- Carries 0.7 A at 565 V through the wall of a vacuum chamber to a live electrode, and clamps its two ceramic insulators together.
- Datum: the inner insulator's face, on the rod's axis; inward is toward the vacuum.
- Inner insulator: 26 across, bore 6.1. A recess in its face, 11.2 across and 1.5 deep, holds an O-ring 6 × 2 that must seal against the rod.
- Supply strap: flat strip, 14 wide, lands 5 inward from the datum, with a vented M3 screw on the axis.
- Outer insulator ends 23 outward. Then follow, for M6: washer 1.6, disc spring 0.8, nut 5.2, ring terminal 0.8, nut 5.2.
- The spring pulls the rod with 590 N.
- It must be held against turning while the nuts are tightened.
- Inner end meets oxygen and CF4 plasma.
- 150 a year.

Copper would carry the current more easily, but the plasma would spread it onto the work, as it would brass. At 0.7 A aluminium is ample, so the rod is turned from 6061-T6 and left bare.

Its head is 16 across and 5 thick. It covers the O-ring's recess with 2.4 mm of bearing all round, and still 1.4 mm at the two spanner flats, 14 apart. The smooth underside is the sealing face.

The shank is 6 mm with an M6 tail. The stack outside ends at 36.6, so 40 mm leaves 3.4 past the last nut. The spring's pull gives 590 / 17.9 ≈ 33 MPa in the thread's core.

The M3 hole for the strap is blind, so it can't leak from outside, and the vented screw lets out the air that would stay trapped under it. Its 6.5 mm of thread runs through the head into the shank, where 1.5 mm of wall remains round it.

The model, in build123d:

```python
"""Feed rod. Its head bears on z = 0 and seals on an O-ring; the tail is threaded M6."""

from build123d import *

PITCH = {2.5: 0.45, 3: 0.5, 4: 0.7, 5: 0.8, 6: 1}
BLIND = {3: 6.5, 4: 7.6, 5: 7.8}  # depth of threads that stop inside a wall
ROD_D = 6
ROD_L = 40
ROD_HEAD_D = 16
ROD_HEAD = 5
ROD_FLATS = 14
UP = (Align.CENTER, Align.CENTER, Align.MIN)
CUT = Mode.SUBTRACT


def turned(*profile):
    """A solid of revolution about z, from points (diameter, z)."""
    with BuildPart() as solid:
        with BuildSketch(Plane.XZ):
            with BuildLine():
                Polyline(*[(d / 2, z) for d, z in profile], close=True)
            make_face()
        revolve(axis=Axis.Z)
    return solid.part


def core_hole(d, deep, pitch):
    """Diameter and depth of the hole for a tap; it goes 1.5 pitches further than the thread."""
    return round(d - pitch, 1), round(deep + 1.5 * pitch + 0.04, 1)


def tapped(d, deep, pitch=None, flat=False):
    """A blind tapped hole from z = 0 downward."""
    core, floor = core_hole(d, deep, pitch or PITCH[d])
    return turned((0, 0), (d, 0), (d, -deep), (core, -deep), (core, -floor), (0, -floor - (0 if flat else 0.3 * core)))


with BuildPart() as rod:
    add(turned((0, ROD_HEAD), (ROD_HEAD_D - 1, ROD_HEAD), (ROD_HEAD_D, ROD_HEAD - 0.5), (ROD_HEAD_D, 0),
               (ROD_D, 0), (ROD_D, 0.8 - ROD_L), (ROD_D - 1.6, -ROD_L), (0, -ROD_L)))
    with Locations((0, 0, ROD_HEAD)):
        add(tapped(3, BLIND[3]), mode=CUT)
    with GridLocations(0, ROD_FLATS + 4, 1, 2):  # spanner flats
        Box(ROD_HEAD_D, 4, ROD_HEAD, align=UP, mode=CUT)

result = rod.part
```
